- Job: the outermost layer of a display figure's right leg. It shows as a foot and shin, and the figure's sheet-metal body rests on it.
- Datum: bottom of the toe; lengths run back to the heel, heights up from the sole.
- The next layer lies against its inner face, with a sole 160 mm long.
- Three 4 mm wood screws arrive through that layer at (32, 42), (128, 42) and (98, 96) and reach 11 mm in. They must not show outside.
- The body's floor lies level at height 120. From 61 mm back, only a strip 3.5 mm wide bears, starting 1 mm from the inner face.
- Load: up to 100 N down on that strip.
- Indoors, handled by visitors.
- One a year.

This layer is a flat profile with one working edge, so it is routed from 19 mm pine, with the grain along the foot as in the rest of the leg. The sole is 160 mm long to match its neighbour.

The shin rises 43 mm behind the toe to a level top at 120 mm, running back to 146 mm. The floor's narrow strip bears on 85 mm of that top: 100 / (3.5 × 85) = 0.34 MPa, a light load for pine.

The heel slopes in from 160 to 146 mm, and a 10 mm radius joins instep and shin, so it reads as a foot and leaves the cutter an easy inside corner.

The three pilots are 2.8 mm across and 12 mm deep. They take the 11 mm of screw and leave 7 mm of wood, so no screw shows outside.

CAD program (CadQuery, mm):

```python
"""Right leg outer. The torso's floor rests on this layer."""

import cadquery as cq

PILOT = {2.9: 2.3, 3.5: 2.4, 4: 2.8, 4.2: 2.9}
PINE = 19
FOOT_L, FOOT_H = 160, 72
HIP_Z = 120
SHIN = 43
RIGHT_FOOT = [(SHIN, HIP_Z, 1), (SHIN, FOOT_H - 3, 10), (0, FOOT_H - 1, 2), (0, 0, 1), (FOOT_L, 0, 1)]
RIGHT_OUTER = [*RIGHT_FOOT, (146, HIP_Z, 1)]
RIGHT_LEG_SCREWS = [(32, 42), (128, 42), (98, 96)]
RIGHT_LEG_PILOT_DEPTH = 12


def outline(corners):
    """A closed outline through (u, v, radius) corners."""
    points = [c[:2] for c in corners]
    shape = cq.Sketch().polygon([*points, points[0]])
    for u, v, radius in corners:
        shape = shape.reset().vertices(cq.selectors.NearestToPointSelector((u, v, 0))).fillet(radius)
    return shape.reset()


layer = (
    cq.Workplane("XY")
    .placeSketch(outline(RIGHT_OUTER))
    .extrude(PINE)
    .faces(">Z")
    .workplane(origin=(0, 0, PINE))
    .pushPoints(RIGHT_LEG_SCREWS)
    .hole(PILOT[4], RIGHT_LEG_PILOT_DEPTH)
)

result = layer
```
